This part carries the user's tool on a linear stage while a steel dust strip passes through it. Datums: the carriage's middle and the mounting face. 1,500 a year.

- Slider below: top at height 60 mm, 37 mm wide; M4 threads at ±18 along, ±14.5 mm across; 4 mm dowels at 0, ±14.5; grease ways at -11.7 along, 0 and ±16.4 across.
- Side covers reach height 62.3 mm outside the slider.
- Strip: 50 mm wide, underside at 69.3 mm. Its guides start 24 mm from the middle, each way.
- Tool: plane at 76 mm, four M6 on 75 x 64 mm, two 5 mm dowels 64 mm apart across.
- A cover lies round it, with its roof's top at 74.8 mm and underside at 73.3 mm, and the insides of its sides 38.2 mm out. It hooks under mid-length by 0.5 mm.
- Grease is fed from either side, by M4 nipples.
- Load: 400 N down, 2,020 N along, 25 mm above the tool plane.

The strip splits the part into an H: two bars beside it and a bridge beneath. The bars are 52.5 mm apart for the 50 mm strip. The bridge tops out at 68.8 mm, 0.5 mm under the strip, and is 47 mm long to clear the guides. The bars' undersides, at 62.8 mm, pass 0.5 mm above the side covers.

Six pads rise through the cover to 76 mm, so the tool rests on metal. Four have M6 threads 13.2 mm deep; the middle two are reamed for dowels.

Four M4 screws, sunk below the strip, hold it down. The push tilts it with 2,020 N x 41 mm = 83 N m, about 980 N on each of the two most loaded screws. Two dowels fix its position.

A cross hole joins both nipples to the three grease ways. Shallow recesses under the bars catch the cover's hooks. It is milled from 6061-T6, with all pads cut in one set-up, so they are level.

CAD program (CadQuery, mm):

```python
"""Carriage top."""

import cadquery as cq

SIDES = (-1, 1)
PITCH = {4: 0.7}
CLEAR = {4: 4.5}
COUNTERBORE = {4: 7.5}
LEAD_IN = 0.3
EDGE_BREAK = 0.4
REAM_STOCK, REAM_RUN_OUT = 0.2, 1.0

NECK_HALF = 18.5
SLIDER_TOP = 60
TOP_SCREW_X, TOP_SCREW_Y = 18, 14.5
GREASE_X, GREASE_Z, GREASE_D = -11.7, 66, 2.5
GREASE_Y = 16.4
PAD_Z, PAD_L, PAD_W, PAD_PITCH, PAD_Y, PAD_R = 76, 15.5, 11.5, 37.5, 32, 0.6
BAR_END, BAR_IN, BAR_OUT = PAD_PITCH + PAD_L / 2, PAD_Y - PAD_W / 2, PAD_Y + PAD_W / 2
WING_Z, BRIDGE_HALF, BRIDGE_Z, TOP_SEAT = 62.8, 23.5, 68.8, 4.3
BRIDGE_R = 4.5
LID_TOP = 74.8
LID_WALL = 1.5
BAR_TOP = LID_TOP - LID_WALL
CATCH_HALF = 7
CATCH_W = 2
CATCH_Z = 63.65
CATCH_R = 3

half = [(BAR_END, -BAR_OUT), (BAR_END, -BAR_IN), (BRIDGE_HALF, -BAR_IN),
        (BRIDGE_HALF, BAR_IN), (BAR_END, BAR_IN), (BAR_END, BAR_OUT)]
TOP_OUTLINE = half + [(-x, y) for x, y in reversed(half)]


def level(z):
    return cq.Workplane("XY", origin=(0, 0, z))


# bars and bridge
top = (
    level(WING_Z)
    .polyline(TOP_OUTLINE).close()
    .extrude(BAR_TOP - WING_Z)
    .edges("|Z and (>X or <X)").fillet(PAD_R)
    .edges("|Z").filter(lambda e: abs(e.Center().x) < BRIDGE_HALF + 1).fillet(BRIDGE_R)
    .cut(level(BRIDGE_Z).box(2 * BAR_END, 2 * BAR_IN, PAD_Z - BRIDGE_Z, centered=(True, True, False)))
    .union(level(SLIDER_TOP).box(2 * BRIDGE_HALF, 2 * NECK_HALF, WING_Z - SLIDER_TOP, centered=(True, True, False)))
)

# pads
pads = (
    cq.Sketch()
    .rarray(PAD_PITCH, 2 * PAD_Y, 3, 2).rect(PAD_L, PAD_W)
    .reset().vertices().fillet(PAD_R)
)
top = (
    top.union(level(BAR_TOP).placeSketch(pads).extrude(PAD_Z - BAR_TOP))
    .faces(">Z").edges().chamfer(EDGE_BREAK)
)

# catches for the cover's snap tabs
catches = (
    cq.Sketch()
    .push([(0, j * (BAR_OUT + CATCH_W)) for j in SIDES]).rect(2 * CATCH_HALF, 4 * CATCH_W)
    .reset().vertices().fillet(CATCH_R)
)
top = top.cut(level(WING_Z).placeSketch(catches).extrude(CATCH_Z - WING_Z))

# holes from above
top = (
    top.copyWorkplane(level(PAD_Z))
    .rarray(2 * PAD_PITCH, 2 * PAD_Y, 2, 2).cskHole(6, 6 + 2 * LEAD_IN, 90)  # load face: four M6 on 75 x 64
    .pushPoints([(0, j * PAD_Y) for j in SIDES]).cskHole(5, 5 + 2 * LEAD_IN, 90)  # two 5 H7
    .copyWorkplane(level(BRIDGE_Z))
    .rarray(2 * TOP_SCREW_X, 2 * TOP_SCREW_Y, 2, 2).hole(CLEAR[4])
    .rarray(2 * TOP_SCREW_X, 2 * TOP_SCREW_Y, 2, 2)
    .cskHole(COUNTERBORE[4], COUNTERBORE[4] + 2 * LEAD_IN, 90, TOP_SEAT)
)

# dowel and grease holes from below
underside = cq.Workplane(cq.Plane(origin=(0, 0, SLIDER_TOP), xDir=(1, 0, 0), normal=(0, 0, -1)))
dowels = [(0, j * TOP_SCREW_Y) for j in SIDES]
top = (
    top.copyWorkplane(underside)
    .pushPoints(dowels).cskHole(4, 4 + 2 * LEAD_IN, 90, 5.5)
    .pushPoints(dowels).hole(4 - REAM_STOCK, 5.5 + REAM_RUN_OUT)
    .pushPoints([(GREASE_X, j * GREASE_Y) for j in (-1, 0, 1)]).hole(GREASE_D, GREASE_Z - SLIDER_TOP)
)

# grease nipple threads at both ends of a cross bore
for plane, j in (("XZ", -1), ("ZX", 1)):
    top = (
        top.copyWorkplane(cq.Workplane(plane, origin=(GREASE_X, j * BAR_OUT, GREASE_Z)))
        .pushPoints([(0, 0)]).cskHole(4, 4 + 2 * LEAD_IN, 90, 6)
    )
top = (
    top.copyWorkplane(cq.Workplane("XZ", origin=(GREASE_X, -BAR_OUT, GREASE_Z)))
    .pushPoints([(0, 0)]).hole(4 - PITCH[4])
)

result = top
```
